A patrol robot's 8.6 kg battery slides in from the rear, and its front end is already held down. We need the piece that holds the rear end down and pushes the battery forward on to its plug. It sits on the inside of the removable aluminium hatch, so that taking the hatch off frees the battery.

Measure from the battery's top rear edge. The hatch's inner face is 7 mm behind it. The wall opening that the piece passes through ends 8 mm above it and is 184 mm wide. The battery is 175 mm wide, with its edges rounded by 6 mm. A handle recess starts 25 mm below the top. A foam pad, 60 × 16 mm and squeezed to 4 mm, must press on the flat above that recess. Allow 0.5 mm of play over the battery. On a 3 g bump half its weight lifts: 127 N. We build 100 a year.

The hatch is aluminium sheet, so a bent strip of 3 mm 5052 can be welded straight to it, and no screw beyond the hatch's own has to be undone to free the battery. Laser and brake suit 100 a year without a tool.

The leg is 26 mm high. It ends 25.5 mm below the battery's top, just past the edge of the handle recess, and backs the 16 mm pad on the flat. With 3 mm of leg and 4 mm of squeezed foam, the 7 mm behind the battery is filled.

The roof runs 30 mm forward, 0.5 mm over the battery. A further 14 mm flares up by 2 mm, so that it rides over the edge as the hatch goes on. Its tip still passes about 2.5 mm under the opening's edge.

The piece is 100 mm wide. At the end of the flat roof 127 N gives 127 × 30 / (100 × 3² / 6) = 25 MPa, low enough beside a weld.

The model, in CadQuery:

```python
"""Battery hook. x runs forward from the leg's face, 4 mm behind the battery; z runs up from under the battery's 8 mm runners, 128 mm below its top."""

import math

import cadquery as cq

SHEET, BEND_R = 3, 3  # chassis sheet
BATTERY_H = 120
RUNNER_T = 8
BATTERY_STOP = (32, 100, 30)
STOP_LIP = (14, 2)
STOP_PLAY = 0.5
HOOK_LEG = 26

STOP_TOP = RUNNER_T + BATTERY_H + STOP_PLAY

# The section of a leg on x = 0, whose roof reaches over the battery with a flared lip.
roof = BATTERY_STOP[2]
flare = math.atan2(STOP_LIP[1], STOP_LIP[0])
lip_end = (roof + STOP_LIP[0], STOP_TOP + STOP_LIP[1])
lip_bend = roof - SHEET * math.tan(flare / 2)

hook = (
    cq.Workplane("XZ")
    .polyline([
        (0, STOP_TOP - HOOK_LEG),
        (0, STOP_TOP),
        (roof, STOP_TOP),
        lip_end,
        (lip_end[0] - SHEET * math.sin(flare), lip_end[1] + SHEET * math.cos(flare)),
        (lip_bend, STOP_TOP + SHEET),
        (-SHEET, STOP_TOP + SHEET),
        (-SHEET, STOP_TOP - HOOK_LEG),
    ])
    .close()
    .extrude(BATTERY_STOP[1] / 2, both=True)
)

# insides of the two bends, then their outsides
hook = hook.edges(
    cq.selectors.NearestToPointSelector((0, 0, STOP_TOP))
    + cq.selectors.NearestToPointSelector((lip_bend, 0, STOP_TOP + SHEET))
).fillet(BEND_R)
hook = hook.edges(
    cq.selectors.NearestToPointSelector((-SHEET, 0, STOP_TOP + SHEET))
    + cq.selectors.NearestToPointSelector((roof, 0, STOP_TOP))
).fillet(BEND_R + SHEET)

result = hook
```
